- Holds a robot joint's wires above its driver board, so that their twisting doesn't reach the plugs.
- Datum: the joint's axis at the board's upper face; x toward the side where cables leave.
- Wires rise through a 21 mm hole on the axis and must be held there, on the axis. Others leave past the board's straight edge at x 43, and are held there.
- Fixing points: two M3 screws at x 29.9, y ±35.6.
- Sockets stand at (19, 14), (19, −11) and (14, −22), and must stay free to plug.
- The cover is 41 mm above the board.
- The wires twist up to 270° either way; allow a 5 N tug along the axis.
- Dry, closed space beside live electronics.
- 120 a year.

Two places need holding and only two screws are on offer, so the shape is a cross. A 5 mm wide bar spans the screws, and a 4 mm wide arm crosses it, from beside the axis to the board's edge. Both are 3 mm thick and run 4 mm above the board, between the sockets.

At each end of the arm a 3 × 4 mm upright rises 6 mm for a cable tie. The inner one stands just off the axis, so the bundle itself lies on it and twists in place.

A 5 N tug on the bundle at the axis acts 27 mm from the bar: 5 × 27 / 6 mm³ = 23 MPa, about half of what PA12 bears.

PA12 also insulates. Feet, legs, bar and uprights lie at different heights, which suits powder printing: it needs no supports, and 120 a year don't call for a mould. The feet are 2.5 mm thick, with 3.4 mm holes.

The model, in FreeCAD:

```python
"""Large cable bridge."""

import math
import FreeCAD as App
import Part
from FreeCAD import Vector

CLEAR = {3: 3.4, 4: 4.5, 5: 5.5, 6: 6.6, 8: 9, 10: 11}

POST_R = 46.5  # circle of the boards' standoffs
REACH = 43  # of the cable bridge
POST_ANGLES = (50, 125, 235, 310)
BRIDGE_FOOT = 2.5
BRIDGE_H = 7
TIE_POST = 6


def polar(r, angles):
    return [(r * math.cos(math.radians(a)), r * math.sin(math.radians(a))) for a in angles]


def make_slot(x, y, length, r, height):
    """An upright slot along y, with length between the centres of its ends."""
    low, high = y - length / 2, y + length / 2
    outline = [
        Part.Arc(Vector(x + r, high, 0), Vector(x, high + r, 0), Vector(x - r, high, 0)),
        Part.LineSegment(Vector(x - r, high, 0), Vector(x - r, low, 0)),
        Part.Arc(Vector(x - r, low, 0), Vector(x, low - r, 0), Vector(x + r, low, 0)),
        Part.LineSegment(Vector(x + r, low, 0), Vector(x + r, high, 0)),
    ]
    wire = Part.Wire([curve.toShape() for curve in outline])
    return Part.Face(wire).extrude(Vector(0, 0, height))


def make_cable_bridge(post_r, reach, uprights=2, tall=TIE_POST):
    """A bar on two of a board's screws, with an upright for a cable tie beside the axis and another at its reach."""
    feet = polar(post_r, (POST_ANGLES[0], POST_ANGLES[-1]))
    x, y = feet[0]
    bar = Part.makeBox(5, 2 * y - 7, 3, Vector(x - 2.5, 3.5 - y, BRIDGE_H - 3))
    parts = [Part.makeBox(reach - 3.2, 4, 3, Vector(3.2, -2, BRIDGE_H - 3))]
    for side in (1, -1):
        parts.append(Part.makeBox(5, 3, BRIDGE_H, Vector(x - 2.5, side * (y - 5) - 1.5, 0)))
        parts.append(make_slot(x, side * (y - 1.5), 3, 3.2, BRIDGE_FOOT))
    for px in (4.7, reach - 1.5)[:uprights]:
        parts.append(Part.makeBox(3, 4, tall, Vector(px - 1.5, -2, BRIDGE_H)))
    bridge = bar.multiFuse(parts).removeSplitter()
    holes = [Part.makeCylinder(CLEAR[3] / 2, BRIDGE_H + 2, Vector(hx, hy, -1)) for hx, hy in feet]
    return bridge.cut(holes)


result = make_cable_bridge(POST_R, REACH)
Part.show(result)
```
